This core joins an indoor door's lever to its spindle and carries a button; 400,000 a year. With heights from the door's face, the lever offers an 18.5 mm bore from 21.5 to 35, then a ten-sided socket up to 51, with a corner at 0 degrees, 22.8 across corners there and narrowing 1.5 degrees a side inward; a bush of 18.2 bore lies at 12.5 to 21.5, and a carrier backed at -4.1 by an 18 mm shaft ring has six teeth 4 long and 3.6 wide, tips at radius 8.05, at 0, 55, 120, 180, 240 and 305 degrees. A half-round spindle, radius 6.5 and all of it beyond a flat 1.2 off the axis towards the 180-degree tooth, reaches height 19 (9.5 on thick doors), a button 19 across and 3.5 thick sits flush at 51 with an 8 mm stem down to 28.8 to be retained, and the lever may see 25 N m and a hard pull.

So many shapes on one axis suit a die casting with cores from both ends. ZA-8 zinc is chosen for its 290 MPa yield: 25 N m on six teeth at radius 8.5 is 490 N each, about 130 MPa on 4 x 0.95 mm.

A ten-sided head, 22.6 mm across corners and 16 mm long, fills the lever's socket. It takes the torque and, being wider than the bore, stops the lever pulling off. Below it a knurled seat, turned to 18.54 mm, is pressed into the bore.

The 18 mm journal is turned too, with a groove 0.5 mm deep for the ring and 1.8 mm of land beyond it. Six grooves take the carrier's teeth; their uneven angles allow one position only.

Two keys in the tapered bore drive the spindle's flat, with 0.07 mm of play at its tip and 0.15 mm on thick doors. A 2 mm floor at height 30 gives the button's stem something to be held behind. The visible head is brass plated.

The model, in FreeCAD:

```python
"""Lever insert. Its knurl grips the lever, and its ten-sided head takes the pull and a heavy hand; two keys in its bore drive the spindle."""

import math
import FreeCAD as App
import Part
from FreeCAD import Vector

FACE = 51
HEAD_R, HEAD_SIDES, HEAD_L = 11.3, 10, 16
BUTTON_R = 9.5
BUTTON_SINK = 3.5
INSERT_R, INSERT_END, BORE_R, KEY_R = 9, -7.2, 6.6, 4.7
SEAT_D, SEAT_L, TIGHT = 18.5, 10, 0.04  # the lever is pressed on a straight knurl under the head
SPLINE_W, SPLINE_R, SPLINES = 3.8, 7.8, (0, 55, 120, 180, 240, 305)  # uneven, so that the carrier fits one way
FLOOR = 30
FLOOR_T = 2
STEM_R = 4
RING_AT = -4
RING_T = 1.2
GROOVE_R = 8.5
EDGE = 1.2

AXIS = Vector(0, 0, 1)


def tapered(start, end):
    """Solid with flat sides between two outlines with the same number of corners."""
    faces = [Part.Face(Part.makePolygon(points + points[:1])) for points in (start, end)]
    for i in range(len(start)):
        faces.append(Part.Face(Part.makePolygon([start[i - 1], start[i], end[i], end[i - 1], start[i - 1]])))
    return Part.Solid(Part.Shell(faces))


def turn(profile):
    """Solid of revolution about Z from (radius, z) points."""
    points = [Vector(r, 0, z) for r, z in profile]
    return Part.Face(Part.makePolygon(points + points[:1])).revolve(Vector(0, 0, 0), AXIS, 360)


def head_outline(r, z):
    angles = [2 * math.pi * i / HEAD_SIDES for i in range(HEAD_SIDES)]
    return [Vector(r * math.cos(a), r * math.sin(a), z) for a in angles]


def spline_outline(inset, z):
    x1, x2 = SPLINE_R + inset, SPLINE_R + 3 - inset
    y = (SPLINE_W + 0.1) / 2 - inset
    return [Vector(x1, -y, z), Vector(x2, -y, z), Vector(x2, y, z), Vector(x1, y, z)]


neck, seat = FACE - HEAD_L, (SEAT_D + TIGHT) / 2
neck_r = HEAD_R - HEAD_L * math.tan(math.radians(1.5)) / math.cos(math.pi / HEAD_SIDES)
head = tapered(head_outline(neck_r, neck), head_outline(HEAD_R, FACE))

# journal and seat, turned from a drafted shank
shank = turn([
    (0, neck), (0, INSERT_END), (INSERT_R - 0.3, INSERT_END), (INSERT_R, INSERT_END + 0.3),
    (INSERT_R, neck - SEAT_L - 1), (seat, neck - SEAT_L), (seat, neck),
])
body = head.fuse(shank)

spline_l = -INSERT_END + 0.3
spline = tapered(
    spline_outline(0, INSERT_END),
    spline_outline(spline_l * math.tan(math.radians(0.8)), INSERT_END + spline_l),
)
for a in SPLINES:
    body = body.cut(spline.rotated(Vector(0, 0, 0), AXIS, a))

# button recess, front core and stem hole
recess = turn([
    (0, FLOOR), (STEM_R + 0.1, FLOOR), (STEM_R + 0.15, FLOOR + FLOOR_T), (BORE_R, FLOOR + FLOOR_T), (BORE_R + 0.5, FACE - BUTTON_SINK),
    (BUTTON_R + 0.2, FACE - BUTTON_SINK), (BUTTON_R + 0.35, FACE), (0, FACE),
])
body = body.cut(recess)

groove_at = Vector(0, 0, RING_AT - RING_T - 0.2)
groove = Part.makeCylinder(GROOVE_R + 1, RING_T + 0.1, groove_at).cut(
    Part.makeCylinder(GROOVE_R, RING_T + 0.1, groove_at)
)
body = body.cut(groove)

sections = []
for z, play in ((INSERT_END, 0.3), (FLOOR, -0.03)):  # keyed bore; at the spindle's tip the keys have 0.07 of play, on the thickest door 0.15
    r = BORE_R + play
    x, y = play - EDGE, KEY_R + 0.1 + play  # edge and inner face of the keys
    key_x, key_y = math.sqrt(r**2 - y**2), math.sqrt(r**2 - x**2)  # where they meet the bore
    p1, p2, p3 = Vector(key_x, -y, z), Vector(key_x, y, z), Vector(x, y, z)
    p4, p5, p6 = Vector(x, key_y, z), Vector(x, -key_y, z), Vector(x, -y, z)
    sections.append(Part.Wire([
        Part.Arc(p1, Vector(r, 0, z), p2).toShape(),
        Part.makeLine(p2, p3),
        Part.makeLine(p3, p4),
        Part.Arc(p4, Vector(-r, 0, z), p5).toShape(),
        Part.makeLine(p5, p6),
        Part.makeLine(p6, p1),
    ]))
body = body.cut(Part.makeLoft(sections, True))

result = body.removeSplitter()
Part.show(result)
```
